The front of a field robot's frame is open, with battery cells close behind it. A cover has to keep clods, plants and hands out, and come off for service.

Measure heights from the frame's underside and widths from its middle.

- Frame: 260 mm wide. Two posts, 30 mm wide, are centred at ±115 mm and run from height 30 to 330. A 30 mm rail crosses below, centred at height 15. All have 8 mm slots along their centres for M6 nuts, free to slide.
- A display box, 92 mm wide, hangs above in the middle, its lower edge at height 250. The top rail's underside is at height 330. The cover should reach to within 20 mm of the box.
- Load: a push by hand. No part of the frame relies on the cover for stiffness.
- Dust and dry weather; quantity, one a year.

A flat cover on flat profiles needs no folds, so I rout it from 3 mm black ABS. A laser would melt the edges and give off poisonous fumes. The sheet does not conduct, which matters in front of battery poles, and weighs about 0.24 kg.

The outline is 260 × 340 mm, with a notch for the display box, 108 mm wide, from height 242 mm up. It is flush with the frame's sides and underside and stays 8 mm clear of the box below and on both sides. The corners have a 1 mm radius, but the two at the foot of the notch have 3 mm, since a sharp one would start a crack and no router cuts it.

A plain rectangle that ends below the box would not keep hands and clods out: on each side of the box it leaves an opening 54 mm wide and 88 mm high between box, post and top rail, with the cells behind it. So the sheet rises on both sides of the box in two arms, from ±54 to ±130 mm. They lap 10 mm over the top rail, which is flush with the posts, and lean on it when a hand pushes them.

Eleven 6.6 mm holes take M6 screws. Four stand over each post at heights 50, 136.5, 223 and 309.5 mm, and three over the lower rail, 71 mm apart. No two neighbours along a post are more than 87 mm apart, so the edges lie close against the profile. The notch's edges are free, since there is no profile behind them. The nuts slide, so the holes need no slots.

The part in CadQuery (millimetres):

```python
"""Front panel, drawn lying flat: x runs across the frame from its middle, y is the height above the frame's underside.

BELLY, LOW_Z and END_SCREW_ZS are heights above the ground; the frame's underside is at BELLY, 118 mm up.
"""

import cadquery as cq

PROFILE = 30
FRAME_W = 260
WHEEL_R = 100
BLOCK_H = 18
WALL_X = FRAME_W / 2
RAIL_X = WALL_X - PROFILE / 2
BELLY = WHEEL_R + BLOCK_H
LOW_Z = BELLY + PROFILE / 2
CLEAR = {2.2: 2.5, 2.9: 3.2, 4: 4.5, 5: 5.5, 6: 6.6}  # clearance holes
END_PANEL_H, END_PANEL_T = 242, 3  # the height is that below the display box
ARM_TOP = 340  # the arms beside the box lap 10 over the top rail
BOX_W, BOX_GAP, NOTCH_R = 92, 8, 3
END_SCREW_ZS, END_SCREW_PITCH = (168, 254.5, 341, 427.5), 71
BOTH = (-1, 1)
FRONT_SCREWS = [(s * RAIL_X, z) for s in BOTH for z in END_SCREW_ZS] + [(k * END_SCREW_PITCH, LOW_Z) for k in (-1, 0, 1)]

# the notch for the display box, open at the top
notch = (
    cq.Workplane("XY", origin=(0, END_PANEL_H, 0))
    .box(BOX_W + 2 * BOX_GAP, ARM_TOP - END_PANEL_H, END_PANEL_T, centered=(True, False, False))
    .edges("|Z and <Y")
    .fillet(NOTCH_R)
)

result = (
    cq.Workplane("XY")
    .box(FRAME_W, ARM_TOP, END_PANEL_T, centered=(True, False, False))
    .cut(notch)
    .edges("|Z and (<Y or >Y)")  # the outer corners and the arms' inner top corners
    .fillet(1)
    .faces(">Z")
    .workplane(origin=(0, 0, 0))
    .pushPoints([(x, z - BELLY) for x, z in FRONT_SCREWS])
    .hole(CLEAR[6])
)
```
